A block clamp changes its width by moving this member in and out of a beam with a 20.6 mm square bore. Measure from its rear end, which stops against a flat plate. An M10 spindle with a 14 mm collar runs inside it on the axis. A cross dowel nut, 14 mm in diameter and 20 mm long, sits crosswise at 21 mm and must be able to rock. A 3 mm pin has to be driven into the spindle through the side at 214 mm. At 251 mm an 8 mm rivet carries a lever whose flat jaw stands 10 mm ahead of the rivet, swings inward at the bottom and must stop at 25 degrees. Row load: 500 N forward and 100 N upward at the rivet, up to 201 mm beyond the beam's mouth. The lever's stop also presses on the top with 2 kN, 12 mm behind the rivet. Gritty, wet sites; 4,000 a year.

The member must slide without turning and leave room for a screw, so it is square tube, 20 x 20 x 2 mm, in S355. It has 0.6 mm of play in the beam before its thin coat of paint, and its 16 mm bore clears the collar by 1 mm a side.

Bending is mild: 100 x 201 / 725 = 28 MPa at the beam's mouth. The 2 kN stop load bears on the rivet holes with 2,000 / (2 x 2 x 8) = 62 MPa.

The nut's holes are 14.3 mm, so it rocks. A 4 mm hole passes the pin and its punch, and later oil.

The front end is sawn at 9 degrees, with its lower edge set back to meet the jaw at 25 degrees. A square end would have to stop at the same edge and leave 2.3 mm of metal ahead of the rivet hole; the mitre leaves 3.9 mm on the axis.

The model, in CadQuery:

```python
"""Slide."""

from math import cos, radians, tan
import cadquery as cq

OPENING = 280
STROKE, SWING = 185, 25  # travel of the slide and of the lever
FLOOR_X = 19
TUBE_R = 3
SLIDE_W = 20
SLIDE_WALL = 2
NOSE_MITRE = 9  # the slide's end: the shut jaw meets its lower edge
NUT_HOLE, PIN_HOLE = 14.3, 4  # the nut rocks in the first; the second takes the stop pin's punch, and oil
PITCH = 1.5
NUT_D = 14
NUT_DEPTH = 21
PIN_D = 3
JAW_OFFSET = 10
PIVOT_HOLE = 8.1
PIVOT_X = OPENING - JAW_OFFSET
SLIDE_PIVOT = PIVOT_X - FLOOR_X
NOSE = JAW_OFFSET / cos(radians(SWING)) - SLIDE_W / 2 * (tan(radians(SWING)) - tan(radians(NOSE_MITRE)))
NUT_X = FLOOR_X + NUT_DEPTH
STOP_PIN_X = NUT_X + STROKE + (NUT_D + PIN_D) / 2 - PITCH / 4  # at full opening the pin swings against the nut
SLIDE_HOLES = ((NUT_DEPTH, NUT_HOLE), (STOP_PIN_X - FLOOR_X, PIN_HOLE), (SLIDE_PIVOT, PIVOT_HOLE))


def square_tube(width, wall, length):
    bore_w = width - 2 * wall
    bore = cq.Workplane("YZ").rect(bore_w, bore_w).extrude(length).edges("|X").fillet(TUBE_R - wall)
    return cq.Workplane("YZ").rect(width, width).extrude(length).edges("|X").fillet(TUBE_R).cut(bore)


nose_x = SLIDE_PIVOT + NOSE
mitre = SLIDE_W * tan(radians(NOSE_MITRE))
side = (
    cq.Workplane("XZ")
    .polyline([
        (-SLIDE_W, -SLIDE_W),
        (nose_x - mitre, -SLIDE_W),
        (nose_x + mitre, SLIDE_W),
        (-SLIDE_W, SLIDE_W),
    ])
    .close()
    .extrude(SLIDE_W, both=True)
)

slide = square_tube(SLIDE_W, SLIDE_WALL, SLIDE_PIVOT + SLIDE_W).intersect(side)
for x, d in SLIDE_HOLES:
    slide = slide.cut(cq.Workplane("XZ").moveTo(x, 0).circle(d / 2).extrude(SLIDE_W, both=True))

result = slide
```
